The rear end of a robot's cart is one frame that stands on two castors and spans the robot as it drives through, 500 mm wide and 437 mm high; 300 a year, indoors. Heights count from the floor and x from the centreline: castor sockets with 18.8 mm spigots, 86 long, carry it at x ±405 from height 126, 25.4 mm side rails join it from the front at height 155, and 25.4 mm deck tubes join it at x ±278, height 457, under a deck at 469.7. A 5 mm brake cable must enter from the front at x −35 and another at +35, and run inside to each foot, bent no tighter than 65 mm; sheet brackets sit on the rear of each leg, with M3 screws at heights 141 and 286. A load set down at the rear edge puts 550 N on it at each deck tube.

The frame has to carry load and hide two cables, so it is one bent tube with no joint in the cables' way. Stainless 304 needs no paint, which knocks would chip.

The tube is 25.4 x 3 mm. Its 19.4 mm bore takes the 18.8 mm spigots, and its wall is thick enough to tap M3 for the brackets. At height 457 its underside is at 444 mm, 7 mm above the robot.

Each deck tube stands 127 mm inward of its leg, so 550 N bends the crosspiece with 70 N m. That is about 70 MPa at the cable holes, against a yield of 205.

Both corners are mandrel-bent at 76.2 mm, three diameters, which keeps the bore round and the cables within their limit. The cables enter by 14 mm holes in the front wall, halfway up the tube, where the load's bending stress is lowest.

CAD program (build123d, mm):

```python
"""Rear hoop."""

import math
from build123d import *

SIDES = (-1, 1)
TUBE_D = 25.4
TUBE_WALL = 3
TUBE_R = 76.2
CART_X = 405
CART_REAR = -240
CART_Z = 457
CART_CASTOR = dict(wheel=100, tread=28, height=122, trail=36, head=50, stem=12)
BRACKET_Z = (130, 297)
BRACKET_PITCH = 145
SOCKET_COLLAR = 4
HOOP_ENTRY_X = 35
HOOP_ENTRY_D = 14
LEG_FOOT = CART_CASTOR["height"] + SOCKET_COLLAR
REAR_HOOP = [(-CART_X, CART_REAR, LEG_FOOT), (-CART_X, CART_REAR, CART_Z), (CART_X, CART_REAR, CART_Z), (CART_X, CART_REAR, LEG_FOOT)]
DOWN = (Align.CENTER, Align.CENTER, Align.MAX)
Y = Vector(0, 1, 0)
Z = Vector(0, 0, 1)


def sin(a):
    return math.sin(math.radians(a))


def tan(a):
    return math.tan(math.radians(a))


def at(point, z=Z, x=None):
    """A place at point whose own z points along z."""
    return Location(Plane(origin=point, x_dir=x, z_dir=z))


def run(points, radii, closed=False):
    """Straights through points, with a radius at each corner."""
    points = [Vector(p) for p in points]
    radii = radii if isinstance(radii, (list, tuple)) else [radii] * len(points)
    knees = []
    for k, (p, r) in enumerate(zip(points, radii)):
        if not r or not closed and k in (0, len(points) - 1):
            knees.append((p, None, p))
            continue
        a, b = (points[k - 1] - p).normalized(), (points[(k + 1) % len(points)] - p).normalized()
        half = a.get_angle(b) / 2
        knees.append((p + a * (r / tan(half)), p + (a + b).normalized() * (r / sin(half) - r), p + b * (r / tan(half))))
    edges = []
    for k, (start, middle, end) in enumerate(knees):
        if middle is not None:
            edges.append(Edge.make_three_point_arc(start, middle, end))
        onward = knees[(k + 1) % len(knees)][0]
        if (closed or k < len(knees) - 1) and (onward - end).length > 1e-6:
            edges.append(Edge.make_line(end, onward))
    return edges


def hole(d, depth, places):
    with Locations(*places):
        Cylinder(d / 2, depth, align=DOWN, mode=Mode.SUBTRACT)


def tube_section(path, d, wall):
    place = Plane(origin=path @ 0, z_dir=path % 0)
    return place * Face(Wire.make_circle(d / 2), [Wire.make_circle(d / 2 - wall)] if wall else [])


HOOP_ENTRIES = [at((s * HOOP_ENTRY_X, CART_REAR + TUBE_D / 2, CART_Z), Y) for s in SIDES]
BRACKET_HOLES = [at((s * CART_X, CART_REAR - TUBE_D / 2, (sum(BRACKET_Z) + e * BRACKET_PITCH) / 2), -Y) for s in SIDES for e in SIDES]

path = Wire(run(REAR_HOOP, TUBE_R))
with BuildPart() as hoop:
    sweep(tube_section(path, TUBE_D, TUBE_WALL), path)
    hole(HOOP_ENTRY_D, TUBE_D / 2, HOOP_ENTRIES)  # for the brake cables
    hole(3, TUBE_D / 2, BRACKET_HOLES)

result = hoop.part
```
